- Purpose: lets a camera mount made for 20 mm cameras take one of 19 mm. One goes on each side, and both are left out for the wide camera.
- It lies between a flat wall and a soft disc of 17.2 mm diameter, and shouldn't show beyond the disc.
- An M2 screw passes through the centre.
- The disc has two pegs, 3.2 mm in diameter, centred 6.6 mm either side of the screw. They pass this part into the wall, and the part must turn with them.
- It is squeezed by the screw and slides on the wall when the camera is tilted by hand.
- 6,000 a year, at very low cost.

The two cameras differ by 1 mm, so each side needs 0.5 mm. That is a stock film thickness, and PET film is smooth, tough and cheap. A steel-rule die cuts hole and outline in one stroke, which suits 6,000 flat pieces a year.

The outline matches the disc at 17.2 mm. Closed holes for the pegs, with some play, would leave only about 0.25 mm of rim outside them, too thin to cut or handle. So I open them to the edge as notches 3.5 mm wide, which give the 3.2 mm pegs 0.3 mm of play and still turn the shim with the disc. Between each notch and the centre hole 3.35 mm of film remains. The centre hole is 3 mm, well clear of the M2 screw, so the pegs alone place the shim.

CAD program (FreeCAD, mm):

```python
"""Camera shim. Packs an insert out to a camera of 19. Its notches take the insert's pegs."""

import FreeCAD as App
import Part
from FreeCAD import Vector

CAMERA_W, WIDE_CAMERA_W = 19, 20  # standard micro camera, and digital HD camera
INSERT_D = 17.2
PEG_R = 6.6
PEG_D = 3.2
PEG_PLAY = 0.3
PEG_SLOT_W = PEG_D + PEG_PLAY
SHIM_T = (WIDE_CAMERA_W - CAMERA_W) / 2  # the shim lies captive behind the insert
SHIM_HOLE_D = 3

disc = Part.makeCylinder(INSERT_D / 2, SHIM_T)
hole = Part.makeCylinder(SHIM_HOLE_D / 2, SHIM_T)

# A notch is round at the peg and open at the rim
r = PEG_SLOT_W / 2
top = Vector(PEG_R, r, 0)
bottom = Vector(PEG_R, -r, 0)
round_end = Part.Arc(top, Vector(PEG_R - r, 0, 0), bottom).toShape()
sides = Part.makePolygon([
    bottom,
    Vector(PEG_R + PEG_SLOT_W, -r, 0),
    Vector(PEG_R + PEG_SLOT_W, r, 0),
    top,
])
notch = Part.Face(Part.Wire([round_end] + sides.Edges)).extrude(Vector(0, 0, SHIM_T))
opposite_notch = notch.rotated(Vector(0, 0, 0), Vector(0, 0, 1), 180)

shim = disc.cut(hole).cut(notch).cut(opposite_notch).removeSplitter()

result = shim
Part.show(result)
```
